Two circuit boards ride in a robot's chest, one in front of its steel column and one behind. Each needs a carrier that can be taken off with its board.

- Column face: 38.1 mm wide with its corners rounded to 6 mm, so flat over the middle 26.1 mm, with two M4 threads on its centre line, 88 mm apart in height. In one of the two positions, hexagon standoffs 7 mm across flats take the place of the screws.
- Board: 96 mm wide, 70 mm high, about 0.1 kg, centred between those threads. Its holes are 86 x 60 mm apart and take M3 standoffs, 8 mm high, with 6 mm studs.
- Plugging in a cable may press with 50 N at the board's side edge.
- The board's solder side needs the 8 mm of air.
- Dry, inside the body. 300 a year.

The board is much wider than the column, so its side holes hang in the air, 30 mm beyond the flat of the column's face. A flat steel plate bridges that. It is 3.04 mm thick, laser-cut, drilled, tapped and zinc plated, and needs no bend.

Pressing a plug home bends it with 50 x 35 = 1,750 N mm at the edge of that flat. Over a 102 mm height the stress is only about 11 MPa, so the board hardly moves under the hand.

The thickness also gives the M3 threads six turns, so the standoffs screw straight in. Their studs stick out behind by about 3 mm, beside the column, where they touch nothing.

The plate is 102 mm square. That shields the board's edges by 3 mm at the sides and leaves 7 mm beyond the middles of the two 4.5 mm column holes. A standoff there clears the board by about 5 mm. The corners are rounded to 5 mm.

CAD program (build123d, mm):

```python
"""Board tray, drawn lying flat: its back, at z = 0, goes against the column, and y is up in the robot. The origin is midway between the column's two threads."""

import math
from build123d import *

LIGHT = 1.9
SHEET = 3.04
PLATE = 4.76
THICK = 6.35
CLEAR = {3: 3.4, 4: 4.5, 5: 5.5, 6: 6.6, 8: 9}  # ISO 273 medium
SIDES = (1, -1)
BODY = ((118, 261, 261), (150, 260, 260), (192, 253, 253), (235, 235, 235), (277, 206, 206), (319, 168, 168),
        (361, 128, 127), (403, 100, 99), (445, 85, 83), (495, 75, 74), (540, 73, 72.1), (585, 76, 74),
        (635, 84, 79), (677, 96, 86), (719, 113, 97), (761, 131, 107), (803, 139, 112.1), (845, 129, 105),
        (866, 114, 95), (884, 98, 85), (902, 92, 81), (928, 96, 83), (970, 109, 90), (1012, 126, 98),
        (1054, 151, 104), (1081, 182, 106), (1098, 213, 107), (1126, 240, 106), (1152, 248, 103), (1176, 240, 97),
        (1194, 215, 90), (1206, 184, 84), (1219, 153, 77), (1237, 104, 66), (1254, 56, 56), (1261, 36, 52))
WALL = 3
ARMHOLE_X, ARM_GAP = 181, 0.5  # the shoulder's skin runs on across a hairline, at which the arm swings
THROAT, HIPS = BODY[10], BODY[16]
LIDAR_Y = -128
LIDAR_PITCH = 46
BRACKET_R = 232
BRACKET_ANGLES = (211, 237, 303, 329, 33, 57, 123, 147)
CLIFF_AT = (90, 208)
CLIFF_PITCH = 26
TYRE_CLIFF_Y = 95  # drop sensors in the track of each tyre, before and behind it
TRACK = 426
AXLE_D = 14
CASTOR_Y = 205
CHASSIS_Z = 58.5
DECK_UNDER = 141
DECK_Z = DECK_UNDER + PLATE
POST_L = DECK_UNDER - CHASSIS_Z
PIVOT_Y = -115
PIVOT_D = 15.875
CARRIER_X = 157
CARRIER_W = 28
CARRIER_H = 20
CARRIER_SLOTS = ((0, AXLE_D + 0.2), (PIVOT_Y, PIVOT_D + 0.2))
CLAMP_PITCH = 28
BUSH_WALL = 1.2
END_FLOAT = 0.2
PIVOT_BLOCK, PIVOT_PITCH = (19.05, 50, 25.4), 34  # 3/4 x 1 inch bar
PIVOT_SPAN = CARRIER_W + 2 * (END_FLOAT + BUSH_WALL) + PIVOT_BLOCK[0]  # from block to block; the bushes' flanges locate the carrier both ways
SPRING_Y = 36
BATTERY = (200, 208, 46)
BATTERY_Y = 30
STRAP_PITCH = (228, 140)
PAD_FITTED = 2
GATE_Y = BATTERY[1] / 2 + PAD_FITTED
GATE_PITCH = 150
GATE_DROP = 13
COLUMN = 38.1
COLUMN_WALL = 4
FOOT_PITCH = 90
COLUMN_Z = DECK_Z + THICK
BEAM_Z = 1103
BEAM_END = 132
HEM_X = 240
HEM_SCREW_Y = 22
TRAY_Z = 1030
TRAY_PITCH = 88
BOARD = (96, 70)
BOARD_PITCH = (86, 60)
LARGE_PITCH = (138, 94)
DRIVER_AT, DRIVER_PITCH = (-106, -116), (140, 60)
CONVERTERS_AT, CONVERTER_PITCH = ((100, -160), (120, -100)), 66
NAVIGATOR_AT, NAVIGATOR_PITCH = (-100, 118), (70, 88)
CHASSIS_BOARD_AT, RELAYS_AT, FUSE_AT, FUSE_PITCH = (30, 118), ((128, 85), (162, 70)), (0, 190), 52
RELEASE_PACK_AT = (0, 218)
RELEASE_PACK_PITCH = 96
SKIRT_COVER_AT = ((55, 188), (-55, 188))
SHOULDER_Z = 1155
MOTOR_X, MOTOR_HOLES = 75, ((13, 15), (13, -15), (-35, 15), (-35, -15))
CLUTCH_X = 79
SHAFT_X = 106
SHOULDER_HOUSING = (50, 36, 30, 39)  # diameter, length, spigot, screw circle
CAP_PITCH = 66
ARM_X = ARMHOLE_X + ARM_GAP
FLANGE_D = 50
FLANGE_T = 16
FLANGE_CIRCLE = 38
SENSOR_HOLES = ((29, 5), (29, -5))
NECK_PLATE_Z = BEAM_Z + POST_L + PLATE
NECK_HOUSING = (62, 38, 39, 50)
MODULE = 1
TEETH = 44
GEAR_W = 8
GEAR_HUB_D = 38
GEAR_HUB_H = 9
SERVO_Y = MODULE * TEETH
SERVO_HOLES = ((-34.85, 5), (-34.85, -5), (14.65, 5), (14.65, -5))
HORN_T = 4.5
HORN_FACE = 16.5
HORN_CIRCLE = 14
GEAR_Z = NECK_PLATE_Z - 10  # top of the gears
SPINDLE_Z = GEAR_Z - GEAR_W - GEAR_HUB_H
SPINDLE_TOP = 1264
SPINDLE_FLANGE_T = 8
NECK_FLOOR = 1268
BRACKET_TOP = 1520
MICROPHONE_PITCH = 26
SCREEN_AT = (0, -138, 1161)
SCREEN_TILT = 12
SCREEN_T = 20
VESA = 75
DISPLAY_PITCH = (276, 166)  # the display's own posts
DEPTH_PITCH = 44
FLOOR_PITCH = 22
UP = (0, 0, 1)
DOWN = (0, 0, -1)
FRONT = (0, -1, 0)
STANDING = (Align.CENTER, Align.CENTER, Align.MIN)


def grid(across, along, middle=(0, 0)):
    return [(middle[0] + i * across / 2, middle[1] + j * along / 2) for i in SIDES[:2 if across else 1] for j in SIDES[:2 if along else 1]]


def polar(radius, angle):
    return radius * math.cos(math.radians(angle)), radius * math.sin(math.radians(angle))


def circle_of(diameter, first=45):
    return [polar(diameter / 2, first + 90 * k) for k in range(4)]


def facing(at, way, x_dir=None):
    """A place whose z points that way."""
    return Plane(at, x_dir=x_dir, z_dir=way).location


SCREEN = Pos(SCREEN_AT) * Rot(90 - SCREEN_TILT, 0, 0)
CLIFFS = [*(Pos(x, y) for x, y in grid(2 * CLIFF_AT[0], 2 * CLIFF_AT[1])),
          *(Pos(x, y) * Rot(0, 0, -math.degrees(math.atan2(x, y))) for x, y in grid(TRACK, 2 * TYRE_CLIFF_Y))]
SPRINGS_AT = grid(2 * CARRIER_X, 0, (0, SPRING_Y))
PIVOTS_AT = grid(2 * CARRIER_X, 0, (0, PIVOT_Y))
PIVOT_FEET_AT = [p for at in PIVOTS_AT for p in grid(PIVOT_SPAN, PIVOT_PITCH, at)]
RING_SCREWS_AT = [polar(BRACKET_R, a) for a in BRACKET_ANGLES]
CLIFF_SCREWS_AT = [tuple((at * Pos(p)).position)[:2] for at in CLIFFS for p in grid(CLIFF_PITCH, 0)]
CASTOR_FEET = (114, 40)
CASTOR_FEET_AT = [p for s in SIDES for p in grid(*CASTOR_FEET, (0, -s * CASTOR_Y))]
LIDAR_FEET_AT = grid(LIDAR_PITCH, LIDAR_PITCH, (0, LIDAR_Y))
STRAP_SCREWS_AT = grid(*STRAP_PITCH, (0, BATTERY_Y))
UNIT_SCREWS_AT = [*grid(*DRIVER_PITCH, DRIVER_AT), *grid(*NAVIGATOR_PITCH, NAVIGATOR_AT), *grid(FUSE_PITCH, 0, FUSE_AT), *RELAYS_AT,
                  *grid(RELEASE_PACK_PITCH, 0, RELEASE_PACK_AT), *(p for at in CONVERTERS_AT for p in grid(CONVERTER_PITCH, 0, at))]
HEM_FEET_AT = grid(2 * HEM_X, 0, (0, HEM_SCREW_Y))
MOTOR_FOOT, MOTOR_FOOT_PITCH = 18, 48
MOTOR_FEET_AT = grid(2 * (MOTOR_X + MOTOR_FOOT), MOTOR_FOOT_PITCH)
SCREEN_FEET_AT = grid(20, 28, (0, -15))
SHAFT_FLATS = (7, ARM_X + FLANGE_T / 2 - SHAFT_X)


def from_above(d, places, z, depth):
    return [(d, (x, y, z), DOWN, depth) for x, y in places]


TAPPED = {
    "Chassis plate": [hole for d, places in ((5, CASTOR_FEET_AT + PIVOT_FEET_AT), (4, STRAP_SCREWS_AT + RING_SCREWS_AT), (3, CLIFF_SCREWS_AT))
                      for hole in from_above(d, places, PLATE, PLATE)],
    "Wheel carrier": [*((5, (x, y, 0), UP, CARRIER_H) for slot, _ in CARRIER_SLOTS for x, y in grid(0, CLAMP_PITCH, (0, slot))), (6, (0, SPRING_Y, 0), UP, CARRIER_H)],
    "Post": [(6, (0, 0, 0), UP, 16), (6, (0, 0, POST_L), DOWN, 16)],
    "Battery tray": [(4, (x, GATE_Y, -GATE_DROP), FRONT, LIGHT) for x, _ in grid(GATE_PITCH, 0)],
    "Deck": [*from_above(5, grid(FOOT_PITCH, FOOT_PITCH), PLATE, PLATE), *from_above(3, grid(*LARGE_PITCH, CHASSIS_BOARD_AT) + LIDAR_FEET_AT, PLATE, PLATE),
             *from_above(4, [*UNIT_SCREWS_AT, *HEM_FEET_AT, *SKIRT_COVER_AT], PLATE, PLATE), *from_above(6, SPRINGS_AT, PLATE, PLATE)],
    "Column": [*((4, (0, s * COLUMN / 2, z - COLUMN_Z), (0, -s, 0), COLUMN_WALL) for s in SIDES for _, z in grid(0, TRAY_PITCH, (0, TRAY_Z))),
               *((4, (0, s * COLUMN / 2, row[0] - COLUMN_Z), (0, -s, 0), COLUMN_WALL) for s in SIDES for row in (THROAT, HIPS))],
    "Shoulder beam": [*from_above(5, MOTOR_FEET_AT + SCREEN_FEET_AT, 0, PLATE),
                      *((d, (s * BEAM_END, y, SHOULDER_Z - BEAM_Z + z), (-s, 0, 0), PLATE)
                        for s in SIDES for d, places in ((4, circle_of(SHOULDER_HOUSING[3])), (3, SENSOR_HOLES)) for z, y in places)],
    "Board tray": from_above(3, grid(*BOARD_PITCH), SHEET, SHEET),
    "Shoulder plate": from_above(4, grid(CAP_PITCH, 0), SHEET, SHEET),
    "Arm flange": [(5, (FLANGE_D / 2, 0, FLANGE_T / 2), (-1, 0, 0), 20)],
    "Screen bracket": [(4, tuple((SCREEN * Pos(x, y, -SCREEN_T)).position), tuple(-Plane(SCREEN).z_dir), PLATE) for x, y in grid(VESA, VESA)],
    "Neck plate": from_above(4, circle_of(NECK_HOUSING[3], 0) + [(x, SERVO_Y + y) for x, y in SERVO_HOLES], PLATE, PLATE),
    "Neck spindle": from_above(4, circle_of(FLANGE_CIRCLE), SPINDLE_TOP - SPINDLE_Z, SPINDLE_FLANGE_T),
    "Neck gear": [(4, (GEAR_HUB_D / 2, 0, GEAR_HUB_H / 2), (-1, 0, 0), 7)],
    "Head bracket": from_above(3, grid(0, MICROPHONE_PITCH), BRACKET_TOP - NECK_FLOOR, PLATE),
    "Arm gearmotor": from_above(4, MOTOR_HOLES, 0, 6),
    "Clutch hub": [(4, (15, 0, 6), (-1, 0, 0), 12)],
    "Clutch drum": [(4, (15, 0, SHAFT_X + SHAFT_FLATS[0] - CLUTCH_X), (-1, 0, 0), 10)],
    "Servo output": from_above(3, circle_of(HORN_CIRCLE), HORN_FACE, HORN_T),
    "Touch screen": [(3, (x, y, WALL - SCREEN_T), UP, 6) for x, y in grid(*DISPLAY_PITCH)],
    "Depth camera": from_above(3, grid(DEPTH_PITCH, 0), 0, 6),
    "Floor sensor": from_above(3, grid(FLOOR_PITCH, 0), 0, 6),
}


def peg(d, at, way, length, mode=Mode.ADD):
    with Locations(facing(at, way)):
        Cylinder(d / 2, length, align=STANDING, mode=mode)


def bore(d, at, way, depth):
    peg(d, at, way, depth, Mode.SUBTRACT)


def tap(piece):
    for hole in TAPPED[piece]:
        bore(*hole)


with BuildPart() as tray:
    with BuildSketch():
        RectangleRounded(BOARD[0] + 6, TRAY_PITCH + 14, 5)
    extrude(amount=SHEET)
    with Locations(*grid(0, TRAY_PITCH)):
        Hole(CLEAR[4] / 2)
    tap("Board tray")

result = tray.part
```
